The column of a robot turns a little more than a full circle. This piece hangs under it, pushes a sliding stop along and so ends the travel.

Heights are from the lower face of the column's boss:
- The boss has a bore of Ø32, 62 mm deep, with an M6 set screw from the side, 37 mm up.
- The stop's tooth spans 34 to 52 mm below the face, and is met sideways.
- A fixed strip begins 56 mm below; nothing may touch it.

Loads: 12.4 kN at the tooth from the drive's peak torque, without lasting bend. In a crash at full speed it must bend, not snap, at no more than 45 kN, so that the column and base survive. A dealer then replaces it from below. Oily, dusty surroundings. 400 a year, plus spares.

This pin is a fuse, so soft steel is right: normalised S355 bar, turned and not hardened, bends a long way before it breaks.

The neck is Ø24. From the middle of the contact to the neck's upper end is 34.5 mm, so 12.4 kN gives 12,400 × 34.5 / 1,357 ≈ 315 MPa, below the yield of 345 in this thickness. The neck bends fully at 2,304 mm³ × 345 / 34.5 ≈ 23 kN. As it tilts, the contact climbs to 27 mm below the neck's end; hardened to 470 MPa, the least tensile strength of the grade, it then takes 40 kN. But S355 may reach 630 MPa, and the pin then takes 2,304 × 630 / 27 ≈ 54 kN, 9 kN too much for the column and base. So the grade alone won't do: the bar must be ordered with a certificate that shows a yield of at least 345 MPa and a tensile strength of at most 520 MPa, which keeps the crash to 2,304 × 520 / 27 ≈ 44 kN.

A cone leads from the neck to the Ø31.97 head, which is a slip fit in the bore and fills its depth. The tip ends 50 mm below the face, over most of the tooth's height and 6 mm short of the strip. A groove of Ø28, 7 mm wide, takes the set screw: it holds the pin up, and its burr can't jam the pin in the bore.

The model, in build123d:

```python
"""Stop pin. Heights (z) count from the underside of the robot's feet; the lower face of the column's boss is at 386."""

import math
from functools import cache
from build123d import *

LEAD_IN = 0.8
FIT = 0.015
STOP_PIN_D = 32
STOP_PIN_NECK = 24
STOP_PIN_Z = (336, 382, 448)
PIN_LOCK_Z = 423
NOTCH_FLOOR = 0.1
PITCH = {3: 0.5, 4: 0.7, 5: 0.8, 6: 1, 8: 1.25, 10: 1.5, 12: 1.5, 14: 1.5, 16: 2, 40: 1.5}
CUT = Mode.SUBTRACT


def outline(points, plane=Plane.XY):
    """A face from corners (u, v); a third number rounds the corner, or chamfers it if it is negative."""
    spots, runs = [Vector(p[0], p[1]) for p in points], []
    for k, (p, spot) in enumerate(zip(points, spots)):
        size = p[2] if len(p) > 2 else 0
        a, b = (spots[k - 1] - spot).normalized(), (spots[(k + 1) % len(spots)] - spot).normalized()
        half = math.radians(a.get_angle(b)) / 2
        back = size / math.tan(half) if size > 0 else -size
        crown = spot + (a + b).normalized() * (size / math.sin(half) - size) if size > 0 else None
        runs.append((spot + a * back, crown, spot + b * back))
    edges = []
    for (start, crown, end), following in zip(runs, runs[1:] + runs[:1]):
        if (end - start).length > 1e-6:
            edges.append(Edge.make_line(start, end) if crown is None else Edge.make_three_point_arc(start, crown, end))
        if (following[0] - end).length > 1e-6:
            edges.append(Edge.make_line(end, following[0]))
    return Face(Wire(edges)).moved(plane.location)


def spin(points, plane=Plane.XY, mode=Mode.ADD):
    """Revolves the half section (radius, height) about the plane's normal."""
    revolve(outline(points, Plane(plane.origin, plane.x_dir, -plane.y_dir)), Axis(plane.origin, plane.z_dir), mode=mode)


def two_circles(r1, r2, length, hollow=0, plane=Plane.XY):
    """Two circles along u, joined by tangents or by arcs of radius hollow."""
    if hollow:
        u = ((r1 + hollow) ** 2 - (r2 + hollow) ** 2 + length**2) / (2 * length)
        centre = Vector(u, math.sqrt((r1 + hollow) ** 2 - u * u))
        a, b = centre.normalized(), (centre - Vector(length, 0)).normalized()
    else:
        a = b = Vector((r1 - r2) / length, math.sqrt(1 - ((r1 - r2) / length) ** 2))
    p, q = a * r1, Vector(length, 0) + b * r2
    top = Edge.make_three_point_arc(p, centre - (a + b).normalized() * hollow, q) if hollow else Edge.make_line(p, q)
    ends = [Edge.make_three_point_arc(s, tip, (s.X, -s.Y)) for s, tip in ((q, (length + r2, 0)), (p, (-r1, 0)))]
    return Face(Wire([top, ends[0], top.mirror(Plane.XZ), ends[1]])).moved(plane.location)


def tapped_depth(holes):
    """How deep the tap drill goes."""
    return holes.depth + (0 if holes.through else 3 * PITCH[holes.d])


def machine(cuts):
    """Cuts the holes, seats and faces of a table from the piece being built."""
    tools = []
    for h in cuts.values():
        r, top = h.d / 2, 0 if h.kind == "undercut" else h.above + 0.5
        if h.kind == "notch":
            half = h.depth + top
            vee = Solid.extrude_taper(two_circles(half, half, h.d, plane=Plane(origin=(-r, 0, top))), (0, 0, NOTCH_FLOOR / 2 - half), 45)
            tools += [vee.moved(h.seat.location * Pos(*spot)) for spot in h.spots]
            continue
        if h.kind == "slot":
            (start, _), (end, _) = h.spots
            tools.append(Solid.extrude(two_circles(r, r, end - start, plane=Plane(origin=(start, 0, 0))), (0, 0, top)).moved(h.seat.location))
            continue
        if h.kind == "tap" and not h.through:
            core = r - PITCH[h.d] / 2
            shape = [(r, top), (r, -h.depth), (core, -h.depth), (core, -tapped_depth(h)), (0, -tapped_depth(h) - h.point * core)]
        elif h.kind == "seat":
            lead = min(LEAD_IN, h.d / 50)
            shape = [(r + lead, top), (r + lead, 0), (r, -lead), (r, -h.depth), (0, -h.depth)]
        else:
            point = h.point * r if h.kind in ("drill", "ream") and not h.through else 0
            shape = [(r, top), (r, -h.depth), (0, -h.depth - point)]
        section = [(h.cored / 2, top), *shape[:2], (h.cored / 2, -h.depth)] if h.kind == "groove" else [(0, top), *shape]
        tool = Solid.revolve(outline(section, Plane.XZ), 360, Axis.Z)
        tools += [tool.moved(h.seat.location * Pos(*spot)) for spot in h.spots]
    if tools:
        add(tools, mode=CUT)


PIN_R = STOP_PIN_D / 2 - FIT
PIN_SECTION = [(0, STOP_PIN_Z[0]), (STOP_PIN_NECK / 2, STOP_PIN_Z[0], -1), (STOP_PIN_NECK / 2, STOP_PIN_Z[1] - 3), (PIN_R, STOP_PIN_Z[1] + 3), (PIN_R, STOP_PIN_Z[2], -1.5), (0, STOP_PIN_Z[2])]
PIN_GROOVE = (STOP_PIN_D - 4, PIN_LOCK_Z - 3.5, PIN_LOCK_Z + 3.5)


@cache
def make_stop_pin():  # a slip fit, held by a set screw in its groove
    return turned(PIN_SECTION, groove=PIN_GROOVE)


def turned(section, cuts=None, groove=()):
    """groove: the diameter of its floor, and its two sides."""
    with BuildPart() as piece:
        spin(section)
        if groove:
            floor, low, high = groove
            spin([(floor / 2, low), (floor, low), (floor, high), (floor / 2, high)], mode=CUT)
        machine(cuts or {})
    return piece.part


result = make_stop_pin()
```
